Please design the carrier that holds a delivery robot's battery from below. The pack weighs 2.8 kg and measures 210 x 70 x 130 mm high. It drops in from above through a window of 211.5 x 71.5 mm in the 4 mm steel base plate, and a strap presses it down from the top.

Datum: the plate's underside, at the window's middle.
- The pack's underside lies 95 mm below the datum, on a foam pad of 180 x 32 mm that is squeezed to 4 mm.
- Four M4 screws of the strap end flush with the plate's underside, 121 mm to each side and 8 mm ahead of and behind the middle. Leave their tips free.
- Room: 134 mm to each side, 37 mm ahead, 50 mm behind and 105 mm down. The two pivot bolts of the wheel rockers reach into it: they end 124 mm to each side, 35 mm behind the middle and 26 mm down, with nuts and washers up to 12 mm across.

Allow three times the pack's weight for sills. 500 a year.

A single bent strip does this: a hat section hung upside down under the plate. It is 2 mm DC01, laser-cut, bent and zinc-plated, which needs no tool of its own at 500 a year.

The floor's top lies 99 mm below the plate, which is 95 mm plus the squeezed pad. The walls stand 211.5 mm apart inside, the same as the window, so the pack has 1.5 mm of play lengthwise. The strip is 70 mm wide and open at front and rear, because the window already holds the pack there.

Three times the weight is 82 N. Spread over the pad's 180 mm it gives 82 / 2 x (211.5 / 2 - 180 / 4) = 2,490 N mm; on a section modulus of 70 x 2² / 6 = 47 mm3 that is 53 MPa, low for this steel, which yields at 140 MPa or more. The strap's press comes on top. Up to yield the floor has some 130 N left for it, or 0.022 MPa on the pad, so the foam must need less than this to be squeezed from 6 to 4 mm.

The feet reach 129 mm out. Each has two 4.5 mm holes for its own M4 screws, 26 mm from the middle, and two more at 8 mm that clear the strap's screw tips.

The part in build123d (millimetres):

```python
"""Battery tray."""

from build123d import *

SHEET = 2
CLEAR = {3: 3.4, 4: 4.5, 5: 5.5, 6: 6.6, 8: 9}  # ISO 273 clearance holes
PLATE_Z = 125
BATTERY_L = 210
BATTERY_W = 70
BATTERY_Z = 30
BATTERY_PLAY = 1.5
PAD_T = 6
PAD_SQUEEZE = 2  # so much thinner is the pad under the pack
BATTERY_TRAY_SCREWS = [(a * 121, b * 26) for a in (-1, 1) for b in (-1, 1)]
STRAP_SCREWS = [(a * 121, b * 8) for a in (-1, 1) for b in (-1, 1)]
FAR = 1500  # longer than the robot, for cuts through all


def outline(corners, plane=Plane.XY, grow=0):
    """A closed outline with rounded corners."""
    with BuildSketch(plane) as sketch:
        with BuildLine():
            Polyline(*[corner[:2] for corner in corners], close=True)
        make_face()
        for u, v, radius in (corner for corner in corners if len(corner) > 2):
            fillet(sketch.vertices().sort_by_distance((u, v, 0))[0], radius)
        if grow:
            offset(amount=grow, kind=Kind.INTERSECTION)
    return sketch.sketch


def bent(line, thickness, plane):
    """The section of a bent sheet, which lies to the left of the line."""
    points = [Vector(*point) for point in line]
    ways = [(b - a).normalized() for a, b in zip(points, points[1:])]
    near, far = [], []
    for point, before, after in zip(points, [ways[0], *ways], [*ways, ways[-1]]):
        other = point + (before + after).rotate(Axis.Z, 90) * (thickness / (1 + before.dot(after)))
        turn = before.cross(after).Z
        radii = [(), ()] if abs(turn) < 1e-9 else [(2 * thickness,), (thickness,)][::1 if turn > 0 else -1]
        near.append((point.X, point.Y, *radii[0]))
        far.append((other.X, other.Y, *radii[1]))
    return outline(near + far[::-1], plane)


def drill(plane, points, diameter, depth=None):
    """Holes from the plane along its normal, or through all."""
    with BuildSketch(plane) as holes:
        with Locations(*points):
            Circle(diameter / 2)
    extrude(holes.sketch, amount=depth or FAR, both=not depth, mode=Mode.SUBTRACT)


def hat(web, height, width):
    """The line of a hat section whose feet lie at v = 0."""
    return [(-width / 2, 0), (-web / 2, 0), (-web / 2, height), (web / 2, height), (web / 2, 0), (width / 2, 0)]


drop = PLATE_Z - BATTERY_Z + PAD_T - PAD_SQUEEZE
with BuildPart() as tray:
    extrude(bent(hat(BATTERY_L + BATTERY_PLAY, -drop, BATTERY_L + 48)[::-1], SHEET, Plane.XZ), amount=BATTERY_W / 2, both=True)
    drill(Plane.XY, BATTERY_TRAY_SCREWS, CLEAR[4])
    drill(Plane.XY, STRAP_SCREWS, CLEAR[4])  # room for their tips

result = tray.part
```
